- One leaf of a double door that covers the screw supply in a machine's base.
- Datum: hinge-side edge of the opening, top of the lower rail, outer face of the frame.
- Upper rail at 675 mm. The other leaf begins beyond 493.5 mm.
- Turns on two fixed 10 mm bushes, one on each rail, 21 mm from the edge and 16 mm behind the frame's face. A 3.9 mm washer on the lower rail carries the weight.
- A magnetic catch stops the closed leaf 27 mm behind the frame's face, near the meeting line.
- Takes a snap-in pull: cut-out 30 x 88 mm, 16 mm deep.
- Must not stand proud of the frame. Opened by hand, indoors.
- 40 a year.

A shallow pan of 1.2 mm DC01, laser-cut and bent, is stiff enough at this size without a frame and weighs about 3.5 kg.

The leaf is 487 x 667 mm: 4 mm clear of each rail and 1.5 mm short of the meeting line. Its flanges are 24 mm deep. With the face 3 mm behind the frame, their edge meets the catch at 27 mm, and the pull's body is covered.

The 10.3 mm pivot holes go through the top and bottom flanges, 16 mm from the hinge edge and 13 mm behind the face. The front corner then swings on √(16² + 13²) = 20.6 mm, inside the 21 mm to the opening's edge.

Corners are relieved and left open, which saves welding and grinding. The pull's cut-out is centred 70 mm from the free edge, for a long lever.

The part in CadQuery (millimetres):

```python
"""Right base door.

The origin is the middle of its face: 248.5 from the opening's hinge-side edge, 337.5 above the lower rail
and 3 behind the frame's face. x runs toward the free edge, y up and z outward.
"""

import cadquery as cq

TABLE_Z = 980
TABLE_T = 20
TUBE = 80
CASTOR_H = 90
FOOT_PLATE_T = 15
PAD_T = 20
LEG_Z = (CASTOR_H + FOOT_PLATE_T, TABLE_Z - TABLE_T - PAD_T)
BAY_Z = (LEG_Z[0] + TUBE, LEG_Z[1] - TUBE)
DOOR_T = 1.2
DOOR_DEPTH = 24
DOOR_GAP = 4
PIVOT_IN = 16
PIVOT_DEEP = 13
BASE_DOOR_H = BAY_Z[1] - BAY_Z[0] - 2 * DOOR_GAP
RIGHT_DOOR_W = 487
LATCH_CUT = (30, 88)
LATCH_IN = 70


def folded(across, along, depth, thickness):
    """Sheet bent into a channel along y, with an inside radius of one thickness."""
    outside = (
        cq.Workplane("XY", origin=(0, 0, -depth))
        .box(across, along, depth, centered=(True, True, False))
        .edges("|Y and >Z")
        .fillet(2 * thickness)
    )
    inside = (
        cq.Workplane("XY", origin=(0, 0, -depth))
        .box(across - 2 * thickness, along, depth - thickness, centered=(True, True, False))
        .edges("|Y and >Z")
        .fillet(thickness)
    )
    return outside.cut(inside)


def pan(length, width, depth, thickness):
    """A sheet with its face on z = 0 and four flanges toward -z; the corners are relieved and open."""
    relief = 5 * thickness
    sides = folded(length, width - relief, depth, thickness)
    ends = folded(width, length - relief, depth, thickness).rotate((0, 0, 0), (0, 0, 1), 90)
    return sides.union(ends)


def sheet_door(width, height):
    latch = (
        cq.Workplane("XY", origin=(width / 2 - LATCH_IN, 0, -DOOR_T))
        .box(*LATCH_CUT, DOOR_T, centered=(True, True, False))
        .edges("|Z")
        .fillet(2)
    )
    pivots = (
        cq.Workplane("XZ", origin=(PIVOT_IN - width / 2, 0, -PIVOT_DEEP))
        .circle(10.3 / 2)
        .extrude(height / 2, both=True)
    )
    return pan(width, height, DOOR_DEPTH, DOOR_T).cut(latch).cut(pivots)


result = sheet_door(RIGHT_DOOR_W, BASE_DOOR_H)
```
